Heights are from the hinge axis.
- Stops a robot's folding push handle when it is raised, and closes the rear of the welded box under the hinge.
- The handle arm is a tube, 80 mm wide and 30 high, with the hinge at mid-height. Raised, it must rest leaning rearward, 56.6 degrees above the horizontal.
- The stop's front face lies 28 mm behind the axis.
- The box: floor at -155 mm, side ribs 150 mm apart, and a horizontal seat plate from -72 to -64 that meets the stop's front face. All are steel and welded.
- Frames above the ribs have their underside at +7 mm and leave an opening 136 mm wide.
- Load: 250 N by hand on the bar, 367 mm from the hinge.
- Cables may need to pass low down. 200 a year.

The hand's 250 N at 367 mm makes 92 N m. The arm meets the stop about 28 mm from the hinge, so the contact takes 3.3 kN, of which 2.7 kN push rearward.

An upright plate takes that on its top edge. Its height sets the angle: the front edge must lie 15.2 mm above the hinge axis. The middle part that rises there is 98 mm wide, more than the 80 mm arm and inside the frames' opening. Beside it the plate steps down to fit under the frames.

S235, 8 mm thick, is enough even without help from the side ribs. Bending about the seat plate is 2.7 kN x 79 mm over a section 150 mm wide, or 135 MPa.

A window of 100 x 47 mm below the seat saves weight and passes cables. Two tabs locate the plate in the floor for welding. Laser cutting gives the whole shape.

The model, in FreeCAD:

```python
"""Hinge stop. The raised arm leans on its top edge, with 3.3 kN under a hand's 250 N.
Here y is the height above the robot's ground, with the hinge axis at y = 576; the front face is at z = 8."""

import math
import FreeCAD as App
import Part
from FreeCAD import Vector

WALL = 3
LUG_T = 5
TAB = 16
TAB_DEEP = 2.5
DECK_Z = 417
TOP_Z = 590
DECK_T = 4
DECK_TOP = DECK_Z + DECK_T
RIB_X = 75
BRACE_Z = 504
HINGE_Z = 576
HINGE_FLANGE_T = 2.5
HINGE_STOP = 28
STOP_T = 8
HANDLE_UP = 120
FRICTION_WASHER = (28, 1.5)
HANDLE = (80, 30, 2, 4)
HANDLE_SLOPE = 3.4
HINGE_GAP = HANDLE[0] / 2 + HINGE_FLANGE_T + FRICTION_WASHER[1]
SIDES = (1, -1)


def both(points):
    """A left half of corners and its mirror image."""
    return [*points, *[(-x, y) for x, y in points[::-1]]]


def upright(shape):
    """The edges that run through the plate's thickness."""
    return [e for e in shape.Edges if abs(e.CenterOfMass.z - STOP_T / 2) < 1e-4]


FRAME_TOP = TOP_Z - WALL
FRAME_UNDER = FRAME_TOP - DECK_T

up = math.radians(HANDLE_UP + HANDLE_SLOPE)
top = HINGE_Z + (HINGE_STOP * math.sin(up) - HANDLE[1] / 2) / -math.cos(up)

corners = [Vector(x, y, 0) for x, y in both([(RIB_X, DECK_TOP), (RIB_X, FRAME_UNDER), (HINGE_GAP + LUG_T, FRAME_UNDER), (HINGE_GAP + LUG_T, top)])]
plate = Part.Face(Part.makePolygon(corners + corners[:1])).extrude(Vector(0, 0, STOP_T))
plate = plate.makeFillet(3, [e for e in upright(plate) if abs(e.CenterOfMass.x) < RIB_X - 1])

window = Part.makeBox(100, BRACE_Z - 20 - (DECK_TOP + 16), STOP_T, Vector(-50, DECK_TOP + 16, 0))
plate = plate.cut(window.makeFillet(12, upright(window)))

tabs = [Part.makeBox(TAB, TAB_DEEP, STOP_T, Vector(s * 45 - TAB / 2, DECK_TOP - TAB_DEEP, 0)) for s in SIDES]
plate = plate.multiFuse(tabs).removeSplitter()

result = plate
Part.show(result)
```
